Our toy robot stands on two driven wheels and a third point at its tail, and that third point is your part. It rolls on a 1.5 mm steel pin, 12 mm long, held at both ends in the tail. The pin lies 35.6 mm behind the wheel axle and 4.3 mm above the floor. The pocket around it is 8.0 mm wide and leaves 4.6 mm of radius above the pin.

The load is small: 183 g with its centre 10.5 mm behind the axle puts about 0.5 N here. At full speed the toy does 0.18 m/s. It also spins on the spot, and then this part is dragged sideways over printed paper mats, which it shouldn't catch or scuff. There's no oiling after assembly. Quantity: 200,000 a year.

With 0.5 N on it and about 400 rpm at full speed, a plain bore on the pin will do. Acetal runs dry on steel, so the roller needs neither bush nor grease. The bore is 1.7 mm, 0.2 mm over the pin.

The pin's height sets the radius at 4.3 mm. I make it 7.6 mm wide, which leaves 0.2 mm at each side of the pocket. The tread is crowned and falls to 3.6 mm radius at both ends. When the toy spins, the roller slides sideways on its smooth middle, and no sharp edge digs into the mat.

It is injection moulded and parted at the crown's highest line, with a core pin from each half. That line is also where the roller touches the mat, and a ridge of flash there would scrape the paper when the toy spins. So flash and step at the line are held to 0.03 mm, and the rollers are tumbled until a fingernail no longer catches on it. The gate needs a place that touches nothing. It sits in a dimple 0.5 mm deep in one end face, 2.2 mm off the axis, so the stub it leaves stays below the face that can rub on the pocket's wall.

CAD program (CadQuery, mm):

```python
"""Tail roller, about its own middle: z runs along the pin, toward the toy's right."""

import cadquery as cq

RUN = 0.2  # running play of moulded journals, on the diameter
ROLLER_R = 4.3
ROLLER_W = 7.6
ROLLER_PIN_D = 1.5
ROLLER_GATE = (2.2, 1.2, 0.5)  # the dimple in one end that takes the gate's vestige: off the axis, across its floor, deep

roller = (
    cq.Workplane("XZ")
    .moveTo(ROLLER_R - 0.7, -ROLLER_W / 2)
    .threePointArc((ROLLER_R, 0), (ROLLER_R - 0.7, ROLLER_W / 2))
    .lineTo((ROLLER_PIN_D + RUN) / 2, ROLLER_W / 2)
    .lineTo((ROLLER_PIN_D + RUN) / 2, -ROLLER_W / 2)
    .close()
    .revolve(360, (0, 0, 0), (0, 1, 0))
)

off, wide, deep = ROLLER_GATE
# the dimple widens at 45 degrees toward the end face
dimple = cq.Solid.makeCone(
    wide / 2, wide / 2 + deep, deep, pnt=cq.Vector(0, off, ROLLER_W / 2 - deep), dir=cq.Vector(0, 0, 1)
)

result = roller.cut(cq.Workplane(obj=dimple))
```
